- Carries a switch box above a valve actuator, in line with the actuator's pinion.
- Datum: pinion axis at the actuator's top face, x along the actuator, z up.
- Two feet are already bolted to the actuator. Their upright inner faces stand at x ±29 and reach z 28. Each has two upright slots for M5 screws at y ±18, with screw centres from z 11 to 20; the screws are to sit at z 20.
- The box's foot, 46 mm square, rests at z 32. It has four M6 threads on a 50 mm circle, at 45 degrees to x, used with 12 mm washers.
- The box's shaft comes down on the axis. A 16 mm clip on it turns between 0.4 and 1.4 mm below the box.
- A position cap, 40 mm across, turns on the pinion up to z 22.
- Surroundings: 0 to 60 °C, dusty, hosed down.
- Quantity: 3,000 a year.

A U of 2 mm sheet joins the two upright faces to the box. It is laser cut and bent from DC01, which needs no press tool at 3,000 a year, and powder coated against hosing.

- **Width:** 57.5 mm outside when bare, in the 58 mm gap between the feet. The difference makes room for the powder coat: at about 0.1 mm a face, a bridge bent to 58 mm comes out 58.2 mm wide, 0.2 mm too wide to go in. This one is 57.7 mm coated, which leaves 0.15 mm a side for the M5 screws to draw up. With bends of 2 mm inside radius, the top keeps a 49.5 x 50 mm flat for the box's 46 mm foot.
- **Box holes:** four of 6.6 mm, at 17.7 mm each way from the axis. The washers reach 17.7 + 6 = 23.7 mm and the inner flat runs to 24.75, so they clear the bends.
- **Centre hole:** 22 mm. The shaft's clip turns within the thickness of the sheet, so the hole must pass it; 3 mm a side is left.
- **Legs:** 19 mm long, with 5.5 mm holes at z 20. They end at z 13, which leaves 4.25 mm of steel below each hole. Their inner faces, at x ±26.75, stand 6.75 mm clear of the turning cap.

CAD program (FreeCAD, mm):

```python
"""Bridge."""

import math

import FreeCAD as App
import Part
from FreeCAD import Vector


def corners(x, y):
    return [(x, y), (-x, y), (-x, -y), (x, -y)]


# Bare, the bridge is 0.5 narrower than the gap between the feet, to leave room for the powder coat
SHEET, BEND_R, BRACKET_W, BRIDGE_H, BRIDGE_HALF, BRIDGE_LEG, BRIDGE_HOLE = 2, 2, 50, 32, 28.75, 19, 22
SIDE_Y_SCREW = 18
SIDE_Z = 20
F05 = corners(25 * math.cos(math.radians(45)), 25 * math.sin(math.radians(45)))  # ISO 5211 F05


def holes(places, direction, d, depth):
    return [Part.makeCylinder(d / 2, depth, place, direction) for place in places]


def rounded_block(half, bottom, top, r):
    """Block across the bracket width, with its two top edges along y rounded."""
    block = Part.makeBox(2 * half, BRACKET_W, top - bottom, Vector(-half, -BRACKET_W / 2, bottom))
    edges = [
        e for e in block.Edges
        if abs(e.CenterOfMass.z - top) < 1e-6 and abs(abs(e.CenterOfMass.x) - half) < 1e-6
    ]
    return block.makeFillet(r, edges)


x, z, low = BRIDGE_HALF, BRIDGE_H, BRIDGE_H - BRIDGE_LEG
part = rounded_block(x, low, z, BEND_R + SHEET).cut(rounded_block(x - SHEET, low, z - SHEET, BEND_R))

down = Vector(0, 0, -1)
cutters = holes([Vector(0, 0, z)], down, BRIDGE_HOLE, SHEET)
cutters += holes([Vector(u, v, z) for u, v in F05], down, 6.6, SHEET)
cutters += holes([Vector(x, s * SIDE_Y_SCREW, SIDE_Z) for s in (-1, 1)], Vector(-1, 0, 0), 5.5, 2 * x)

result = part.cut(cutters).removeSplitter()
Part.show(result)
```
